This panel closes the front of a mains-fed power supply and carries its controls. It also takes up to 5 W from a bracket screwed to its back. Positions (x, z) are from the middle of the lower edge, seen from the front.

- Case end to cover: 156 x 110 mm. The host leaves 185 x 130 mm.
- Threads behind: M4 in the chassis at (±58, 8); M3 in the cover at (±58, 104.5); M3 in the bracket at (23.75, 75.5) and (40.25, 75.5), whose height is set by another part.
- Snap-in mains outlet: opening 32.5 x 25 at (-51, 60), for 2 mm sheet.
- Snap-in switch: opening 13 x 19.4 at (-12.7, 60).
- Fuse holder: 12.5 mm bush with a 0.6 mm flat on top, at (-51, 88.5).
- Lamp: 10 mm bush at (-12.7, 88.5).
- M3 earth stud at (7, 87).
- A plug pushes on the outlet with 60 N.

Yearly need: 300.

The outlet's catches fix the thickness at 2 mm. Aluminium suits because the panel must also spread heat, and 5052-H32 laser-cuts cleanly with no tooling. The plate stays flat, 161 x 112 mm, and overlaps the case by 2.5 mm at each side and 2 mm on top.

The 60 N push bends it between the screws at z 8 and 104.5, with 1,440 N·mm at the outlet. If only the 28.8 mm of metal beside that opening carried it, the stress would be 75 MPa, about half of yield.

Threaded bushes get 0.4 mm of play. The fuse hole keeps its flat, so the holder can't turn when the cap is unscrewed. The case screws have normal clearance, 3.4 and 4.5 mm. The two bracket holes are 4.5 mm for M3, because the bracket's height is set elsewhere and the panel has to give way. Corners are rounded to 1.5 mm.

The part in OpenSCAD (millimetres):

```openscad
// Front panel, lying on its back: the brief's z runs along y here, and the front faces up.

$fn = 96;

PANEL_W = 161;
PANEL_H = 112;
PANEL_T = 2;
PANEL_R = 1.5;
SCREW_X = 58;
UPPER_Z = 104.5;
LOWER_Z = 8;
CLEAR = [[3, 3.4], [4, 4.5]];
STUD_HOLE = 3;
OUTLET_AT = [-51, 60];
OUTLET_CUT = [32.5, 25];
FUSE_AT = [OUTLET_AT[0], 88.5];
FUSE_THREAD = 12.5;
ROCKER_AT = [-12.7, OUTLET_AT[1]];
ROCKER_CUT = [13, 19.4];
LAMP_AT = [ROCKER_AT[0], FUSE_AT[1]];
LAMP_THREAD = 10;
BRACKET_X = 32;
BRACKET_PITCH = 16.5;
BRACKET_Z = 75.5;
BRACKET_HOLE = 4.5;  // wide for M3, because another part sets the bracket's height
PANEL_STUD_AT = [7, 87];  // flush earth stud
BUSH_PLAY = 0.4;  // holes for threaded bushes
BUSH_FLAT = 0.6;  // and their flat against turning

// A round bush or hole with a flat on top.
module flatted(d) {
    difference() {
        circle(d = d);
        translate([0, d - BUSH_FLAT]) square(d, center = true);
    }
}

// Round holes, windows and flatted holes, each by its place and size.
module openings(holes, windows = [], bushes = []) {
    for (h = holes) translate(h[0]) circle(d = h[1]);
    for (w = windows) translate(w[0]) square(w[1], center = true);
    for (b = bushes) translate(b[0]) flatted(b[1] + BUSH_PLAY);
}

SIDES = [-1, 1];
BRACKET_SCREWS = [for (side = SIDES) [BRACKET_X + side * BRACKET_PITCH / 2, BRACKET_Z]];

holes = [
    for (side = SIDES, s = [[UPPER_Z, 3], [LOWER_Z, 4]])
        [[side * SCREW_X, s[0]], lookup(s[1], CLEAR)],
    for (at = BRACKET_SCREWS) [at, BRACKET_HOLE],
    [LAMP_AT, LAMP_THREAD + BUSH_PLAY],
    [PANEL_STUD_AT, STUD_HOLE]
];

linear_extrude(PANEL_T)
    difference() {
        offset(r = PANEL_R) offset(delta = -PANEL_R)
            translate([-PANEL_W / 2, 0]) square([PANEL_W, PANEL_H]);
        openings(holes, [[OUTLET_AT, OUTLET_CUT], [ROCKER_AT, ROCKER_CUT]], [[FUSE_AT, FUSE_THREAD]]);
    }
```
